A toy animal's tail turns in an eye and must stay where the child leaves it. This part is the axle, with a coupling end fixed on each side of the eye.

1. The eye is 7 mm wide with a bore of 21.6 mm.
2. Friction comes from a silicone O-ring, 19 mm inside and 1.5 mm thick, between axle and eye. It should be squeezed by 10 to 15%.
3. Both coupling ends have a flat base 24 mm across, with a socket 19 mm wide and 1.9 deep and two opposite 3 mm keyways, 20.2 mm across. The keyways of both ends line up.
4. The ends must not turn on the axle or come off at a pull of 22 N, and must not pinch the eye.
5. The tail weighs 25 g.

Quantity: 40,000 a year.

The eye has to be trapped between two ends, so the axle is a short spool and the ends go on after it has passed through. ABS is easy to mould and to weld to the ends.

The journal is 21.3 mm across, 0.15 mm clear of the bore all round. It is 7.2 mm long, so the ends close on the spool and leave the eye 0.2 mm of side play.

A groove 2 mm wide runs round the middle, 19 mm across at its bottom. That leaves 1.3 mm under the bore for the 1.5 mm ring, a squeeze of 13%. I estimate 0.04 N m of friction, to be tested.

On each side a keyed ring, 1.7 mm high, enters the end's socket. Its keys take the turning, and the weld, an ultrasonic one, lies inside the socket, away from the moving eye. The program draws the spool as moulded, with its energy directors: on the tip of each keyed ring a ridge 0.5 mm high with a 90 degree point, on two arcs of 100 degrees centred on the keys, where the socket has a floor. It melts to fill the 0.2 mm between the ring and that floor, while the end sinks the last 0.3 mm onto the journal's face. Without the ridge, the ends would melt at the journal's faces instead, beside the eye. The spool is hollow from both sides down to a 1.6 mm web, to keep the walls thin. They are still uneven: the rims beside the groove are 2.8 mm thick and may sink a little, which only adds clearance in the bore.

The part in CadQuery (millimetres):

```python
"""Pin spool. The journal of a turning pin, with a groove for its O-ring. A link end is welded to each spigot, inside its socket and away from the eye."""

import math
import cadquery as cq

DRAFT = 0.7  # degrees, of the journal
PLAY = 0.2  # between mouldings that slide together or turn
SOCKET_D = 19
KEY_W = 3
KEY_R = 10.1
SPIGOT_BORE, SPIGOT_H = 16, 1.7
RIDGE_R, RIDGE_H, RIDGE_GAP = 8.6, 0.5, 11  # energy directors; the gap between their two arcs spans the hollow in the socket's floor
EYE_W = 7
EYE_BORE = 21.6
SPOOL_L = EYE_W + PLAY
SPOOL_D = EYE_BORE - 0.3
SPOOL_WEB = 1.6
RING_BORE = 19
RING_GROOVE = 2


def slope(length, degrees=DRAFT):
    return length * math.tan(math.radians(degrees))


def keyed_round(grow=0.0):
    """The section of a link end's socket, with its keys on y."""
    return (
        cq.Sketch()
        .circle(SOCKET_D / 2 + grow)
        .rect(KEY_W + 2 * grow, 2 * (KEY_R + grow))
        .clean()
    )


def spigot(taper=1):
    """The ring on z = 0 that enters a link end's socket, keyed and welded in it."""
    bore = cq.Solid.makeCone(SPIGOT_BORE / 2, SPIGOT_BORE / 2 + slope(SPIGOT_H, taper), SPIGOT_H)
    return (
        cq.Workplane("XY")
        .placeSketch(keyed_round(-0.02))
        .extrude(SPIGOT_H, taper=taper)
        .faces(">Z")
        .edges()
        .chamfer(0.3)
        .cut(cq.Workplane(obj=bore))
    )


def weld_ridges():
    """The energy directors on a spigot's tip, centred on its keys. They melt and fill the room between the tip and the socket's floor."""
    return (
        cq.Workplane("XZ")
        .polyline([(RIDGE_R - RIDGE_H, SPIGOT_H), (RIDGE_R, SPIGOT_H + RIDGE_H), (RIDGE_R + RIDGE_H, SPIGOT_H)])
        .close()
        .revolve(360, (0, 0), (0, 1))
        .cut(cq.Workplane("XY").box(2 * SOCKET_D, RIDGE_GAP, SOCKET_D))
    )


journal, groove, bore = SPOOL_D / 2, RING_GROOVE / 2, SPIGOT_BORE / 2 - 0.1
outside = [(RING_BORE / 2, 0), (RING_BORE / 2, groove - 0.1), (journal, groove + 0.1), (journal - slope(SPOOL_L / 2 - groove), SPOOL_L / 2)]

# half of the spool, with the corner at the foot of its bore rounded
spool = (
    cq.Workplane("XZ")
    .polyline([(0, 0), *outside, (bore, SPOOL_L / 2), (bore - 0.1, SPOOL_WEB / 2), (0, SPOOL_WEB / 2)])
    .close()
    .revolve(360, (0, 0), (0, 1))
    .edges(cq.selectors.RadiusNthSelector(0))
    .fillet(SPOOL_WEB / 2)
)

for part in (spigot(), weld_ridges()):
    spool = spool.union(part.rotate((0, 0, 0), (0, 0, 1), 90).translate((0, 0, SPOOL_L / 2)))

result = spool.mirror("XY", union=True)
```
